We need a cover over the encoder at the rear of a servo motor; it also carries the cable outlet. Datum: its joint with the rear shield, heights rearward, y up from the motor axis.

- Shield: flat face with a centring ring 62.6 diameter, 3.5 high, open at the top. M3 threads at (22.5, 33) and quarter turns. A 2 mm nitrile gasket goes between.
- Encoder: 47.4 diameter, from 10 to 31.
- Three 3.3 mm leads come through the shield at (1.5, 27.5) and turn up at 12.5 radius.
- At assembly the encoder's plug, 20.8 x 6 x 3.4 on seven 1.5 mm pairs, goes in through the cable outlet, and the three leads come out beside the pairs in an 8 mm sleeve.
- Cable block: foot 34 x 18 on a flat 40 above the axis, centred at 12. Four M2.5 screws at ±12.5 across and ±5 along reach 5.5 below the flat. Its seal has an opening of 17 x 9.5, centred at 13.75.

Stay inside an 80 mm square, corners free beyond 26, and within 55 of the datum. Splashing water, about 95 °C, 10,000 a year.

A cup with a flange and a pedestal is a natural die casting, so I use A380, then mill the joint face, rebate and pedestal top and drill the holes. The mouth is 63 mm, 0.2 mm a side over the centring ring. With 2.5 mm walls the cup is 68 mm across. It is 39 mm long, which leaves 5.5 mm behind the encoder.

The joint closes metal to metal. The gasket lies in a rebate 1.55 mm deep, so it is squeezed by a nominal 0.45 mm, however hard the screws are driven. The flange is 3.5 mm thick, and its screw holes lie outside the rebate.

On top, a 37 x 29 mm pedestal takes the block. A channel 20 mm wide under it gives the leads room to turn up through a 17 x 9.5 mm window. The encoder's plug is longer than the window, so it goes in first and endwise, as 6 x 3.4 mm; the 8 mm sleeve then comes out and leaves 9 mm of the width for the pairs. The block's threads stand beside that channel and are blind, 6.5 mm of thread in 8 mm holes, so water cannot follow the screws inside.

CAD program (CadQuery, mm):

```python
"""Encoder cover, built from its joint face: z runs rearward and y is up.

A name that ends in _AT is a station measured from the face of the motor's front flange; the joint lies at COVER_AT, 95.
"""

from math import radians, tan
import cadquery as cq

FRAME = 80
RELIEF, RELIEF_R = 26, 6  # the corners are cut away for the mounting screws
CAST_DRAFT = 1.5
CORE_DRAFT = 3
EDGE_BREAK = 0.3  # on the cut edges of the castings that a hand meets
FLANGE_T = 8
HOUSING_AT, HOUSING_L = FLANGE_T, 80
REAR_AT, REAR_T = HOUSING_AT + HOUSING_L, 7
COVER_AT, COVER_L, COVER_D, COVER_WALL, COVER_EDGE_R = REAR_AT + REAR_T, 39, 68, 2.5, 2.5
COVER_FLANGE, COVER_FLANGE_T, COVER_TAB_W = 75, 3.5, 41
COVER_SCREW, COVER_HOLE = (22.5, 33), 3.4
PEDESTAL_W, PEDESTAL_L, PEDESTAL_T, CHANNEL_W = 37, 29, 5, 20
REBATE_W = 3.7
REBATE_DEPTH = 1.55
WINDOW_W, WINDOW_L, WINDOW_R, WINDOW_AT = 17, 9.5, 2.5, 108.75  # the encoder's plug and the sleeved phase leads pass it
BLOCK_AT = 107
BLOCK_SCREW_X = 12.5
BLOCK_SCREW_Y = 5
BLOCK_THREAD_L, BLOCK_DRILL_L = 6.5, 8  # blind, so that they do not pass the seal


def quarters(point):
    x, y = point
    return [(x, y), (-y, x), (-x, -y), (y, -x)]


def lean(height, draft):
    return height * tan(radians(draft))


def frame_outline(across, edge_r):
    """The square with its four corners relieved."""
    return (
        cq.Sketch()
        .rect(across, across)
        .push(quarters((RELIEF + FRAME / 2, RELIEF + FRAME / 2)))
        .rect(FRAME, FRAME, mode="s")
        .reset()
        .vertices("not (>X or <X or >Y or <Y)")
        .fillet(RELIEF_R)
        .reset()
        .vertices(">X or <X or >Y or <Y")
        .fillet(edge_r)
        .reset()
    )


def channel_outline(width, length, corner_r):
    """A rounded rectangle that runs from the axis up to the pedestal."""
    return (
        cq.Sketch()
        .push([(0, length / 2)])
        .rect(width, length)
        .reset()
        .vertices()
        .fillet(corner_r)
        .reset()
    )


def drafted_cup(radius, height, draft, edge_r):
    """A solid round with draft, its far edge rounded."""
    return (
        cq.Workplane("XZ")
        .polyline([(0, 0), (radius, 0), (radius - lean(height, draft), height), (0, height)])
        .close()
        .revolve(360, (0, 0, 0), (0, 1, 0))
        .faces(">Z")
        .edges()
        .fillet(edge_r)
    )


def cover_room(grow, depth):
    """The mouth of the cover, a circle with the channel for the leads, grown all round."""
    channel = channel_outline(CHANNEL_W + 2 * grow, FRAME / 2 - PEDESTAL_T + grow, 1 + grow)
    return (
        cq.Workplane("XY")
        .circle(COVER_D / 2 - COVER_WALL + grow)
        .extrude(depth)
        .union(cq.Workplane("XY").placeSketch(channel).extrude(depth))
    )


def encoder_cover_body():
    """The cover before its rebate, window and holes are cut."""
    outer, inner, depth = COVER_D / 2, COVER_D / 2 - COVER_WALL, COVER_L - COVER_WALL
    flange = (
        cq.Workplane("XY")
        .placeSketch(frame_outline(COVER_FLANGE, 1.5))
        .extrude(COVER_FLANGE_T, taper=CORE_DRAFT)
    )
    cover = (
        drafted_cup(outer, COVER_L, 1, COVER_EDGE_R)
        .union(flange)
        .edges("%CIRCLE")
        .filter(lambda e: abs(e.Center().z - COVER_FLANGE_T) < 0.01 and e.radius() > inner)
        .fillet(1)
    )
    # Pedestal for the cable block, milled flat on top
    for width, length in ((PEDESTAL_W, PEDESTAL_L), (COVER_TAB_W, COVER_FLANGE_T)):
        top = width / 2 - lean(length, CAST_DRAFT)
        cover = cover.union(
            cq.Workplane("XZ", origin=(0, FRAME / 2, 0))
            .polyline([(-width / 2, 0), (width / 2, 0), (top, length), (-top, length)])
            .close()
            .extrude(FRAME / 4)
            .faces(">Z")
            .edges("|Y")
            .fillet(1.5)
        )
    # Room for the encoder and channel for the leads
    channel = (
        cq.Workplane("XY")
        .placeSketch(channel_outline(CHANNEL_W, FRAME / 2 - PEDESTAL_T, 1.5))
        .extrude(PEDESTAL_L - COVER_WALL, taper=2)
    )
    return cover.cut(drafted_cup(inner, depth, CAST_DRAFT, 1.5)).cut(channel)


cover = encoder_cover_body().cut(cover_room(REBATE_W, REBATE_DEPTH))
cover = cover.cut(
    cq.Workplane("XY")
    .pushPoints(quarters(COVER_SCREW))
    .circle(COVER_HOLE / 2)
    .extrude(COVER_FLANGE_T)
)
cover = cover.cut(
    cq.Workplane("XZ", origin=(0, FRAME / 2, 0))
    .center(0, WINDOW_AT - COVER_AT)
    .rect(WINDOW_W, WINDOW_L)
    .extrude(PEDESTAL_T + 2)
    .edges("|Y")
    .fillet(WINDOW_R)
)
for d, depth in ((2.5, BLOCK_THREAD_L), (2.05, BLOCK_DRILL_L)):
    cover = cover.cut(
        cq.Workplane("XZ", origin=(0, FRAME / 2, 0))
        .center(0, BLOCK_AT - COVER_AT)
        .rarray(2 * BLOCK_SCREW_X, 2 * BLOCK_SCREW_Y, 2, 2)
        .circle(d / 2)
        .extrude(depth)
    )
# The rims of the joint face and of the pedestal's top
rims = [e for side in ("<Z", ">Y") for e in cover.faces(side).val().outerWire().Edges()]
result = cover.newObject(rims).chamfer(EDGE_BREAK)
```
